On the air side of a marking gun, an O-ring of 2 x 1 mm seals a sliding 2 mm needle against 6 bar. We need the part that keeps this ring in its room and can be removed to change it.

Depths run from the rear wall of a 15 mm wide notch. The hole is tapped M5x0.5 for 3.9 mm, bored 4.5 mm to 4.3 mm, then tapers to a smooth 3.7 mm room from 5.0 to 6.6 mm. The ring needs 1.4 mm of that length. Air pushes it towards you with 5 N.

Your part goes in through the notch, whose floor is 5 mm below the axis. A gland 10.6 mm long has to follow through the space you leave between your head and the far wall. Leaking paint can reach the head. 5 to 80 °C, 1,500 pieces a year.

Five newtons is nothing for an M5 thread, so the room available shapes this screw. The head may stand out by less than 15 − 10.6 = 4.4 mm. I make it 4 mm: a 6 mm hexagon 3 mm long for the spanner, and a 1 mm round collar that seats on the wall.

The thread ends 3.1 mm deep. Ahead of it a plain 3.5 mm pin reaches to 5.2 mm, just inside the 3.7 mm room. That closes the room with exactly 1.4 mm left for the ring, and the seated collar sets this length, not the fitter's hand. A relief under the collar lets it seat fully.

The bore is 2.2 mm, so the needle passes with 0.1 mm a side, and the pin keeps a 0.65 mm wall. With its 9.2 mm length the screw turns easily into line inside the notch. Stainless steel from hexagon bar, turned and passivated, stands the paint and solvent.

The part in FreeCAD (millimetres):

```python
"""Sealing screw, drawn along x from the outer face of its hexagon; the notch's rear wall is at x = 4, and depths run towards +x.

Sizes named _X are stations along the gun, from its front tip.
"""

from math import cos, radians, sin, tan
import FreeCAD as App
import Part
from FreeCAD import Vector

M5_FINE_D, M5_FINE_PITCH, M5_FINE_RELIEF = 5, 0.5, 0.9
M5_FINE_NECK = M5_FINE_D - 1.4 * M5_FINE_PITCH  # floor of the relief, and small end of the starting chamfer
BREAK = 0.2  # broken edge
PLAY = 0.05  # running and centring fits
CLEAR = 0.1  # plain clearance holes
NOTCH_X = 50
NOTCH_W = 15
WALL_X = NOTCH_X + NOTCH_W
NEEDLE_D = 2
GUIDE_D = NEEDLE_D + 2 * CLEAR  # holes that the needle passes
SEALING_X, SEALING_AF, SEALING_HEX_L = 61, 6, 3
SEALING_STUD = 3.1
SEALING_REACH = 5.2
NEEDLE_ROOM_D = 3.7

X_AXIS = Vector(1, 0, 0)


def turned(*outline):
    """Revolves an outline of (x, diameter) points about the x axis."""
    points = [Vector(x, d / 2, 0) for x, d in outline]
    start, stop = Vector(points[0].x, 0, 0), Vector(points[-1].x, 0, 0)
    profile = Part.makePolygon([start, *points, stop, start])
    return Part.Face(profile).revolve(Vector(0, 0, 0), X_AXIS, 360)


def hexagon(af, x0, x1):
    """A hexagon whose corners are chamfered at 30 degrees at both ends."""
    corners, face = af / cos(radians(30)) + PLAY, af - BREAK
    slope = (corners - face) / 2 * tan(radians(30))
    r = af / cos(radians(30)) / 2
    points = [Vector(x0, r * cos(radians(a)), r * sin(radians(a))) for a in range(0, 360, 60)]
    prism = Part.Face(Part.makePolygon(points + points[:1])).extrude(Vector(x1 - x0, 0, 0))
    return prism.common(turned((x0, face), (x0 + slope, corners), (x1 - slope, corners), (x1, face)))


face_x = WALL_X - SEALING_X
tip, end = face_x + SEALING_STUD, face_x + SEALING_REACH
shank = turned(
    (SEALING_HEX_L, SEALING_AF - BREAK),
    (face_x, SEALING_AF - BREAK),
    (face_x, M5_FINE_NECK),
    (face_x + M5_FINE_RELIEF, M5_FINE_NECK),
    (face_x + M5_FINE_RELIEF, M5_FINE_D),
    (tip - (M5_FINE_D - M5_FINE_NECK) / 2, M5_FINE_D),
    (tip, M5_FINE_NECK),
    (tip, NEEDLE_ROOM_D - 2 * CLEAR),
    (end, NEEDLE_ROOM_D - 2 * CLEAR),
)
screw = (
    hexagon(SEALING_AF, 0, SEALING_HEX_L)
    .fuse(shank)
    .cut(Part.makeCylinder(GUIDE_D / 2, end, Vector(0, 0, 0), X_AXIS))
    .removeSplitter()
)

result = screw
Part.show(result)
```
